Design the left folding leg that tips up the front of a 1.2 kg bench instrument. Measure from its axle's centre.

The axle turns in 5.2 mm seats in a foot block, 14.75 to 19 mm either side of the middle, backed by case lugs that reach 6.7 mm behind the axle. Folded, the leg points to the rear, with the bench 5.8 mm below and the case floor 2.7 above. It opens through 115 degrees onto the block's stop face, which lies 1.5 mm off the axle's centre and bears 3.6 to 4.9 mm out. Open, its end must reach at least 30 mm below the axle, and it then leans 34 degrees from vertical.

A sprung leaf in the floor, 18 mm wide, rests 2.7 above the axle, its tip 0.7 behind and its root 19 ahead. Its underside is bevelled at 35 degrees over the last 1.2 mm to the tip. Behind the tip the floor has a recess 13 wide and 3.8 long, up to 3.9 above the axle. The leaf may be lifted 1.2 mm. It must hold the leg both folded and open. The block leaves a pocket 13 wide and 8.4 long for whatever works it.

Worst load: 30 N on the end. 4,000 a year.

One ABS moulding combines leg, axle and cam, so there is no pin to fit. The plate is 3 mm thick and centred on the 5 mm axle, which lets the mould part along the middle of both.

At 37.5 mm long, the open leg reaches 34.6 mm below the axle. The 30 N end load bends it over the stop: 30 × sin 34° × 32.6 = 547 N mm. On the 29 x 3 mm neck that gives 12.6 MPa, well within ABS. Weight pushes the leg against its stop, so it can't fold under load.

The cam is 12 mm wide with a radius of 3.8. A flat 2.7 from the centre lets the leaf lie unstrained when folded. In between, the leaf is lifted 1.1 mm. A second flat, at 2.85, makes a ramp under the leaf's tip that holds the leg open, at the price of 0.15 mm of lasting bend.

Beyond the neck the leg widens to 36 mm, then sweeps to a 16 mm end on its outer side, for a wider stance.

The part in build123d (millimetres):

```python
"""Left leg. Folded, about its axle. The cam has a flat for folded, and a ramp on which the leaf's tip holds the leg open."""

from build123d import *

LEG_OPEN = 115
LEG_L, LEG_W, LEG_T, LEG_NECK, LEG_TIP, LEG_SHOULDER, LEG_KNEE, LEG_SWEEP = 37.5, 36, 3, 29, 16, 7.5, 15, 23
AXLE_D, CAM_W, CAM_R = 5, 12, 3.8
CAM_FLATS = [(0, 2.7), (LEG_OPEN + 20, 2.85)]  # the leaf is unstrained when folded, bent 0.15 when open and 1.1 in between
AXLE_L = 37

half, neck = LEG_W / 2, LEG_NECK / 2
with BuildPart() as leg:
    with BuildSketch() as plan:
        with BuildLine():
            Polyline((half - LEG_TIP, -LEG_L), (half, -LEG_L), (half, -LEG_SHOULDER - 1), (neck, -LEG_SHOULDER), (neck, 0), (-neck, 0), (-neck, -LEG_SHOULDER), (-half, -LEG_SHOULDER - 1), (-half, -LEG_KNEE))
            RadiusArc((-half, -LEG_KNEE), (half - LEG_TIP, -LEG_L), LEG_SWEEP)
        make_face()
        fillet(plan.vertices().filter_by(lambda corner: abs(corner.X) > neck or corner.Y < -LEG_KNEE), 1)
    extrude(amount=LEG_T / 2, both=True)
    Cylinder(AXLE_D / 2, AXLE_L, rotation=(0, 90, 0))
    with BuildSketch(Plane.YZ):
        Circle(CAM_R)
        for turn, height in CAM_FLATS:
            with Locations(Rot(Z=-turn) * Pos(0, height)):
                Rectangle(10, 10, align=(Align.CENTER, Align.MIN), mode=Mode.SUBTRACT)
        Rectangle(10, 10, align=(Align.MIN, Align.CENTER), mode=Mode.INTERSECT)
        with Locations((0, -AXLE_D / 2)):
            Rectangle(10, 10, align=(Align.CENTER, Align.MAX), mode=Mode.SUBTRACT)
    extrude(amount=CAM_W / 2, both=True)

result = leg.part
```
